- Output pinion of a steering gearmotor. It turns a ring gear with a ratio of 7.65.
- Ring gear: 153 straight teeth, module 2, unshifted, at 174 mm centres.
- Datum: the gearmotor shaft's shoulder, 25 mm across; distances run down the shaft.
- Ring teeth: from 22 to 46 mm.
- Shaft: 17.98 mm, ending at 40 mm, with a 6 x 6 x 32 key from 5 to 37 mm. An M6 countersunk screw with a washer, 22 mm across and 5 mm thick, holds the pinion from below.
- A gearbox passes 50 mm below the datum.
- The gearmotor must lift out through a 50 mm bore with the pinion on.
- It must go on by hand, since pressing would harm the gearhead's bearings.
- Torque: 22.5 N m rated, 45 N m peak, reversing. Open and greased.
- 400 a year.

The ratio sets 20 teeth. Standard centres would be 173 mm, so a shift of 0.5 modules makes up the last millimetre and also thickens the roots. The tips then measure 46 mm and pass the 50 mm bore.

At the peak the teeth carry 45 N m / 20 mm = 2.3 kN, reversing. They are hobbed in 16MnCr5 and case-hardened, and the bore is ground afterwards.

The pinion is 46 mm long and ends level with the ring's teeth, 4 mm above the passing gearbox. Only the lower 25 mm is toothed. Above it a 32 mm hub reaches up to the shoulder.

The 18 mm bore slides on with 0.02 mm of play, and a broached keyway takes the torque. Less its chamfer, the key's flank bears 5 kN over 26 x 2.2 mm, or 87 MPa. A recess 5.5 mm deep hides the washer, which clamps the pinion against the shoulder.

The model, in CadQuery:

```python
"""Steering pinion. z = 0 is its lower end, 46 mm below the shaft's shoulder, and z points up."""

import math
import cadquery as cq

LEAD = 0.5  # lead-in chamfer
STEER_KEY = dict(wide=6, high=6, long=32, shaft=3.5, hub=2.8)
STEER_MODULE = 2
STEER_TEETH = 20
STEER_SHIFT = 0.5
STEER_BACKLASH = 0.1
WASHER_ROOM = 22.5
WASHER_SINK = 5.5
HEAD_SHAFT = 18
STEER_PINION_H, STEER_PINION_FACE, STEER_HUB = 46, 25, 32  # its hub reaches up to the shaft's shoulder


def polar(r, angle):
    return (r * math.cos(math.radians(angle)), r * math.sin(math.radians(angle)))


def gear_outline(module, teeth, backlash, shift=0.0, addendum=1.0, dedendum=1.25):
    """Involute teeth; the first points along x."""
    pitch = module * teeth / 2
    pressure = math.radians(20)
    base, root, tip = pitch * math.cos(pressure), pitch + (shift - dedendum) * module, pitch + (shift + addendum) * module
    start = max(base, root)

    def flank(r, tooth, side):
        lean = math.acos(min(base / r, 1))
        half = (math.pi / 2 + 2 * shift * math.tan(pressure)) / teeth - backlash / (2 * pitch) + math.tan(pressure) - pressure - math.tan(lean) + lean
        return polar(r, 360 * tooth / teeth + side * math.degrees(half))

    steps = [start + (tip - start) * f for f in (0, 0.15, 0.4, 0.7, 1)]
    outline = cq.Workplane("XY").moveTo(*flank(root, 0, -1))
    for k in range(teeth):
        if base > root:
            outline = outline.lineTo(*flank(base, k, -1))
        outline = outline.spline([flank(r, k, -1) for r in steps[1:]], includeCurrent=True)
        outline = outline.threePointArc(polar(tip, 360 * k / teeth), flank(tip, k, 1))
        outline = outline.spline([flank(r, k, 1) for r in steps[-2::-1]], includeCurrent=True)
        if base > root:
            outline = outline.lineTo(*flank(root, k, 1))
        outline = outline.threePointArc(polar(root, 360 * (k + 0.5) / teeth), flank(root, k + 1, -1))
    return outline.close()


keyway = (
    cq.Workplane("XY")
    .center((HEAD_SHAFT / 2 + STEER_KEY["hub"]) / 2, 0)
    .rect(HEAD_SHAFT / 2 + STEER_KEY["hub"], STEER_KEY["wide"])
    .extrude(STEER_PINION_H)
)

pinion = (
    gear_outline(STEER_MODULE, STEER_TEETH, STEER_BACKLASH, shift=STEER_SHIFT)
    .extrude(STEER_PINION_FACE)
    .faces(">Z")
    .workplane(origin=(0, 0, 0))
    .circle(STEER_HUB / 2)
    .extrude(STEER_PINION_H - STEER_PINION_FACE)
    .faces(">Z")
    .workplane(origin=(0, 0, 0))
    .hole(HEAD_SHAFT)
    .faces(">Z")
    .edges()
    .chamfer(LEAD)
    .faces("<Z")
    .workplane(origin=(0, 0, 0))
    .hole(WASHER_ROOM, WASHER_SINK)
    .cut(keyway)
)

result = pinion
```
